Two planetary stages sit in line in a toy truck's gearmotor. We need the piece between them: it gathers the fast stage's motion and drives the slow one. Heights start from the underside of the fast planets.

- Fast planets: three, 2.6 mm high, with 2.68 mm bores, on an 8.25 mm radius.
- The motor's 2 mm shaft comes up the middle and ends at 3.8 mm.
- Slow planets: three, from 4.4 to 7.0 mm high, 24 teeth of module 0.5, profile shift -0.4, on the same 8.25 mm radius. Their ring has 57 teeth, and the stage must give 7.33:1.
- The next disc starts at 7.15 mm. The ring's teeth leave a 27.4 mm opening.

It carries 0.04 N m, at up to 1,900 rpm. No bearing is planned for it. Build 60,000 a year.

A ratio of 7.33 with a 57-tooth ring needs a sun of 57 / 6.33 = 9 teeth. A profile shift of +0.4 cancels the planets' and leaves little undercut on so few teeth.

Sun, disc and planet pins are one acetal moulding, so there is nothing to press or align. The loads are small: 0.04 N m on three pins at 8.25 mm is 1.6 N each.

The pins are 2.5 mm, for the planets' 2.68 mm bores. The disc lies from 2.75 to 4.25 mm, which leaves 0.15 mm to the planets on each side. At 21.5 mm across it covers the pins with 1.25 mm to spare and clears the ring.

A shallow 2.2 mm hole in the disc's underside runs on the last millimetre of the motor's shaft. It keeps the piece roughly central, and the planets do the rest. The sun ends at 7.0 mm, level with the planets it drives.

CAD program (CadQuery, mm):

```python
"""Motor carrier. Carrier of the fast stage, with the sun of the slow one; it runs on the tip of the motor's shaft."""

import math
import cadquery as cq

DRAFT = 0.6  # degrees
SLOPE = math.tan(math.radians(DRAFT))
PRESSURE_ANGLE = math.radians(20)
BACKLASH = 0.16  # of a module
FINE_MODULE = 0.5
SUN_TEETH = 9
PLANET_TEETH = 24
SUN_SHIFT = 0.4
PLANETS = 3
PLANET_ORBIT = FINE_MODULE * (SUN_TEETH + PLANET_TEETH) / 2
PLANET_PIN = 2.5
PLANET_FACE = 2.6
STAGE_Z = (-16.8, -12.4)  # underside of the fast and of the slow planets
CARRIER_DISC = 1.5
CAN = {"d": 24.2, "flats": 18.3, "long": 26.9, "boss": 8, "shaft": 2, "terminals": 15.6}  # size 260, flat-sided


def turned(outline):
    """A body of revolution about z from (radius, z) corners."""
    return cq.Workplane("XZ").polyline(outline).close().revolve(360, (0, 0, 0), (0, 1, 0))


def tapered(d, wide_at, narrow_at):
    """A round boss or core with draft, d across at its wide end."""
    return turned([(0, wide_at), (d / 2, wide_at), (d / 2 - SLOPE * abs(wide_at - narrow_at), narrow_at), (0, narrow_at)])


def half_tooth(radius, teeth, module, shift=0.0, play=BACKLASH):
    """Half the angle that an involute tooth takes up at this radius."""
    base = module * teeth / 2 * math.cos(PRESSURE_ANGLE)
    roll = math.acos(min(base / radius, 1))
    thick = math.pi / 2 + 2 * shift * math.tan(PRESSURE_ANGLE) - play / 2
    return thick / teeth + math.tan(PRESSURE_ANGLE) - PRESSURE_ANGLE - math.tan(roll) + roll


def toothed(teeth, flank):
    """A ring of teeth, the first on +x, from (radius, half angle) at the root, the middle and the tip of a flank."""
    wheel = cq.Workplane("XY")
    for k in range(teeth):
        at = 2 * math.pi * k / teeth
        rising, falling = (
            [(r * math.cos(at + way * half), r * math.sin(at + way * half)) for r, half in flank] for way in (-1, 1)
        )
        wheel = wheel.lineTo(*rising[0]) if k else wheel.moveTo(*rising[0])
        wheel = (
            wheel.threePointArc(rising[1], rising[2])
            .lineTo(*falling[2])
            .threePointArc(falling[1], falling[0])
        )
    return wheel.close()


def spur_teeth(teeth, module, shift=0.0, tip=0.9, root=1.2, play=BACKLASH):
    low, high = module * (teeth / 2 + shift - root), module * (teeth / 2 + shift + tip)
    return toothed(teeth, [(r, half_tooth(r, teeth, module, shift, play)) for r in (low, (low + high) / 2, high)])


def carrier(under, d):
    """A disc over the planets that stand on z = under, with their pins."""
    disc = under + PLANET_FACE + 0.15
    pin = tapered(PLANET_PIN, disc, under).val()
    pins = cq.Workplane("XY").polarArray(PLANET_ORBIT, 0, 360, PLANETS).eachpoint(lambda loc: pin.moved(loc))
    return tapered(d, disc, disc + CARRIER_DISC).union(pins)


def sun_teeth():
    return spur_teeth(SUN_TEETH, FINE_MODULE, SUN_SHIFT, tip=0.75, root=1.05)


result = (
    carrier(STAGE_Z[0], 2 * PLANET_ORBIT + 5)
    .union(sun_teeth().extrude(PLANET_FACE + 0.2).translate((0, 0, STAGE_Z[1] - 0.2)))
    .cut(tapered(CAN["shaft"] + 0.2, STAGE_Z[0] + PLANET_FACE, STAGE_Z[1] - 0.5))
)
```
